A robot's head turns on a slim neck that rises out of an open neckline in its chest. This cover hides the bearings and closes the neckline.

Datum: the turning axis, and depths below the head's steel yoke.
- It turns with the head, 60 degrees either way; the body stands still.
- Neckline edge: 92.5 mm from the axis in front at depth 150, 71 at depth 94, 37.5 at the sides at depth 60, and 39.5 behind at depth 62. No finger should get in, and nothing may rub.
- Spindle under the yoke: 38 mm across down to depth 2, then a ledge of 41 mm. The yoke must sit on the spindle metal to metal.
- The yoke has a 3.05 mm hole 21.3 mm from the axis, to turn the cover by.
- Inside, the bearing housing is up to 44 mm across down to depth 110 and reaches 60 from the axis below that. The fixed frame under it reaches 67 from depth 132 down, and 79 from depth 150 down.
- Round the top 10 mm of the neck, a collar that hangs from the yoke and turns with it has a 48 mm hole.
- 2,000 a year.

Whatever turns inside a fixed opening must be round about the axis, or the gap would change. So the cover is a body of revolution: a neck about 47 mm across that flares to a bell of 179. Its curve follows the neckline at 3 to 4.5 mm, too tight for a finger and wide enough not to rub. The bell ends at depth 160, 10 below the lowest point of the neckline, so its rim is never seen.

It carries nothing, so ABS with a 2.2 mm wall will do. The flare opens downward all the way, so the core draws straight out and the outside shows no parting line above the rim.

At the top a lip, 1.8 mm thick with a 38.2 mm hole, drops over the spindle's face and lies on the ledge. The yoke closes over it and must sit on the metal, not on the plastic. The ledge is 2 mm down, so a 2 mm lip would have no play, and one moulded 0.05 mm too thick would hold the yoke 0.05 mm off the spindle. At 1.8 mm the lip has 0.2 mm of play. A small peg, 2.8 mm across and 2.5 high, enters the yoke's hole and takes the cover round. There are no screws.

CAD program (CadQuery, mm):

```python
"""Neck cover. Its bell closes the neckline. Its lip lies between the spindle's ledge and the yoke, which turns it by a peg; it bears no load. z is the height above the robot's floor; the yoke's underside, from which the depths count down, is at z = 444."""

import math
import cadquery as cq

NECK = [(89.5, 284), (87.5, 298), (83.5, 314), (77.5, 330), (69, 346), (60.5, 358), (51.5, 368), (44, 374.5), (37, 380), (31.5, 385), (27.7, 392), (25.4, 403), (24.1, 417), (23.7, 430), (23.4, 444)]
NECK_WALL = 2.2
DOWEL_D = 3
SPINDLE_FACE_D = 38
YOKE_Z = NECK[-1][1]
YOKE_T = 3
NECK_LIP, NECK_PEG = 1.8, (21.3, 0)  # the spindle's ledge is 2 below the yoke, which leaves the lip 0.2 of play


def tan(degrees):
    return math.tan(math.radians(degrees))


def rod(at, d, length, draft=0.0):
    """An upright pin that starts at a point; with draft it grows along its way."""
    return cq.Workplane("XY", origin=at).add(
        cq.Solid.makeCone(d / 2, d / 2 + length * tan(draft), length, cq.Vector(*at), cq.Vector(0, 0, 1))
    )


def shifted(profile, by):
    """A profile moved square to itself, toward the left of its run."""
    out = []
    for k, (u, v) in enumerate(profile):
        start = max(k - 1, 0)
        way = cq.Vector(0, 0, 0)
        for a, b in zip(profile[start:k + 1], profile[start + 1:k + 2]):
            way = way + (cq.Vector(*b) - cq.Vector(*a)).normalized()
        way = way.normalized()
        out.append((u - by * way.y, v + by * way.x))
    return out


def neck_body(out=0.0):
    profile = shifted(NECK, -out)
    low, top = NECK[0][1] - (out < 0), NECK[-1][1] + max(out, -NECK_LIP)
    points = [(profile[0][0], low), *profile[1:-1], (profile[-1][0], top)]
    return (
        cq.Workplane("YZ")
        .moveTo(*points[0])
        .spline(points[1:], includeCurrent=True)
        .lineTo(0, top)
        .lineTo(0, low)
        .close()
        .revolve(360, (0, 0, 0), (0, 1, 0))
    )


spindle_hole = (
    cq.Workplane("XY", origin=(0, 0, YOKE_Z))
    .circle(SPINDLE_FACE_D / 2 + 0.1)
    .extrude(-NECK_LIP - 1)
)

result = (
    neck_body()
    .cut(neck_body(-NECK_WALL))
    .cut(spindle_hole)
    .union(rod((*NECK_PEG, YOKE_Z), DOWEL_D - 0.2, YOKE_T - 0.5, -2))
)
```
